The job is to bend a flexible ball bearing into an oval, inside the thin cup of a reducer, while turning at up to 750 rpm in grease. z is zero at the bearing's face on the cup-floor side and grows toward the motor.

The bearing has a 25.5 bore, a 0.6 mm inner ring and a width of 5. Its long axis must stand out 0.3 each side. The cup tends to pull the bearing toward negative z. A 14 mm stem passes through the middle, and the part must be free to float 0.15 every way on it. A circlip on the stem, 17.6 across, has its face at z -1.05. From the motor side a coupling ring lies on the plane z 5 and drives with a tongue 4.97 wide, 22 long and 1.5 high. Torque reaches 1.2 N m. Build rate: 1,000 a year.

Turned C45, with the oval and the slot milled afterwards. The oval's half axes are 13.06 and 12.46: the bearing's 25.5 bore plus 0.02 for a press fit, then 0.3 out on one axis and in on the other.

A collar 27 across and 1 thick, on the cup-floor side, stops the bearing from being pulled off. It also leaves 0.05 to the circlip, so the cam stays free to slide sideways. The bore is 14.3, which gives the 0.15 float round the stem.

The driving slot is 5 wide and 1.6 deep, 0.1 deeper than the tongue, so the faces meet before the tongue bottoms. It runs along the short axis, where the bearing presses least, and is open at both ends so that a cutter can pass through. Both flanks are finished in one set-up and gauged, since their room becomes lost motion.

CAD program (CadQuery, mm):

```python
"""Wave cam. The collar holds the bearing against the pull of the cup; the slot lies on the unloaded short axis."""

import cadquery as cq

TIGHT = 0.02  # press fits
FLEX_BORE = 25.5
FLEX_W = 5
WAVE = 0.3
CAM_COLLAR_D = 27
CAM_COLLAR_T = 1
FLOAT = 0.15
TONGUE_H = 1.5
CAM_SLOT = 5
STEM_D = 14


def oval(d):
    return cq.Workplane("XY").ellipse(d / 2 + WAVE, d / 2 - WAVE)


CAM_BORE = STEM_D + 2 * FLOAT
SLOT_DEPTH = TONGUE_H + 0.1

collar = cq.Workplane("XY").circle(CAM_COLLAR_D / 2).extrude(-CAM_COLLAR_T)

cam = (
    oval(FLEX_BORE + TIGHT)
    .extrude(FLEX_W)
    .union(collar)
    .faces(">Z")
    .workplane(origin=(0, 0, 0))
    .hole(CAM_BORE)
    .faces(">Z")
    .workplane(origin=(0, 0, 0))
    .rect(CAM_SLOT, CAM_COLLAR_D)
    .cutBlind(-SLOT_DEPTH)
)

result = cam
```
